To bring a plane's edge parallel to its sole, a finger at the heel swings this lever, which slews the blade lying on top of it. Its datum is the pivot, a fixed M6 × 1 screw square to the blade, and the blade's underside. An iron seat lies 4.2 mm below the blade. Ten millimetres ahead of the pivot the lever carries a disc, riveted by a 4.1 mm shank, which works in the blade's slot; it swings 5.5° each way. Behind the pivot a post up to 9.5 mm wide fills the centre line from 21 to 38 mm. Further back a wheel and its stud come within 3.3 mm of the blade, and the wheel's rim ends 75 mm back and 11.6 mm down. The clamp is eased before the lever is moved. Each of 20,000 planes a year takes one.

Room under the blade is the problem: a pivot, a lever and some freedom have to fit in 4.2 mm. I use 1.5 mm DC01 strip and draw a collar 1.5 mm deep from the eye, tapped to run on the screw. Together they take 3 mm. That leaves a full 1 mm pitch to spare, so the lever finds its place wherever the thread starts. Three turns are enough for a pivot that clamps nothing, though the collar's wall is only 0.75 mm.

The flat part, 6.5 mm wide, bows round one side of the post. With the blade straight the tail therefore rests 8.5° off centre. From 65.5 mm back it bends down by 25° and then 60°, past the wheel's rim, to where a finger reaches it.

A progressive die makes it, and nickel plating protects it. It will bend if forced against a tight clamp.

CAD program (FreeCAD, mm):

```python
"""Lateral lever. The pivot's axis is the z axis, and x runs back toward the tail. z = 0 is the strip's underside, 1.5 to 2.7 mm below the blade's."""

from math import cos, radians, sin
import FreeCAD as App
import Part
from FreeCAD import Vector

FULCRUM_D = 6
STRIP, TAIL_FLAT = 1.5, 0.5  # the strip's thickness; half the flat at the tip of the tail
LATERAL_W = 6.5
LATERAL_BOW = 16
LATERAL_POSE = 8.5
EYE_D, COLLAR_D, COLLAR_H = 14, FULCRUM_D + STRIP, 1.5  # the eye has a drawn collar, tapped to run on the fulcrum screw
TAIL_START = 65.5  # the tail bends down clear of the wheel at its highest
TAIL_BENDS = [(6, 25, 3), (9, 60, 12)]  # inner radius, angle, straight after it
DISC_ARM = 10
DISC_SHANK = 4.1


def polar(radius, angle):
    return radius * cos(radians(angle)), radius * sin(radians(angle))


def rounded(flat, corners):
    """A piece of strip on the placement flat, from corners (x, y, radius)."""
    points = [Vector(x, y, 0) for x, y, radius in corners]
    piece = Part.Face(Part.makePolygon(points + points[:1])).extrude(Vector(0, 0, STRIP))
    for x, y, radius in corners:
        if radius:
            middle = Vector(x, y, STRIP / 2)
            edge = min(piece.Edges, key=lambda e: e.CenterOfMass.distanceToPoint(middle))
            piece = piece.makeFillet(radius, [edge])
    piece.Placement = flat
    return piece


def bent_tail(body, start, bends, width):
    """The body with the tail of a strip that lies on z = 0: bent down from x = start on, with a round end."""
    flat = App.Placement(Vector(start, 0, 0), App.Rotation())
    half = width / 2
    for radius, angle, straight in bends:
        section = Part.Face(Part.makePolygon([
            Vector(0, -half, 0), Vector(0, half, 0), Vector(0, half, STRIP), Vector(0, -half, STRIP), Vector(0, -half, 0),
        ]))
        bend = section.revolve(Vector(0, 0, -radius), Vector(0, 1, 0), angle)
        bend.Placement = flat
        along, up = polar(radius, 90 - angle)
        flat = flat.multiply(App.Placement(Vector(along, 0, up - radius), App.Rotation(Vector(0, 1, 0), angle)))
        end_r = half - TAIL_FLAT if (radius, angle, straight) == bends[-1] else 0
        piece = rounded(flat, [(0, -half, 0), (straight, -half, end_r), (straight, half, end_r), (0, half, 0)])
        body = body.fuse(bend).fuse(piece)
        flat = flat.multiply(App.Placement(Vector(straight, 0, 0), App.Rotation()))
    return body


DISC_AT = polar(DISC_ARM, 180 - LATERAL_POSE)


def lateral_flat():
    """The lateral lever's flat part, about its eye: it bows round the post."""
    eye, half, bow, front = EYE_D / 2, LATERAL_W / 2, LATERAL_BOW, -DISC_ARM - EYE_D / 2
    blank = rounded(App.Placement(), [
        (front, 1.5 - eye, 6), (eye, -eye - 0.5, 6), (eye, bow - LATERAL_W - 2, 4), (22, bow - LATERAL_W, 20), (49, bow - LATERAL_W, 16), (TAIL_START - 3, -half, 5), (TAIL_START, -half, 0),
        (TAIL_START, half, 0), (TAIL_START - 1, half, 2), (52, bow, 22), (4, bow, 25), (front, eye + 1, 6),
    ])
    return blank.cut(Part.makeCylinder(DISC_SHANK / 2, STRIP, Vector(*DISC_AT, 0)))


collar = Part.makeCylinder(COLLAR_D / 2, COLLAR_H, Vector(0, 0, -COLLAR_H))
bore = Part.makeCylinder(FULCRUM_D / 2, COLLAR_H + STRIP, Vector(0, 0, -COLLAR_H))

lever = bent_tail(lateral_flat(), TAIL_START, TAIL_BENDS, LATERAL_W).fuse(collar).cut(bore).removeSplitter()

result = lever
Part.show(result)
```
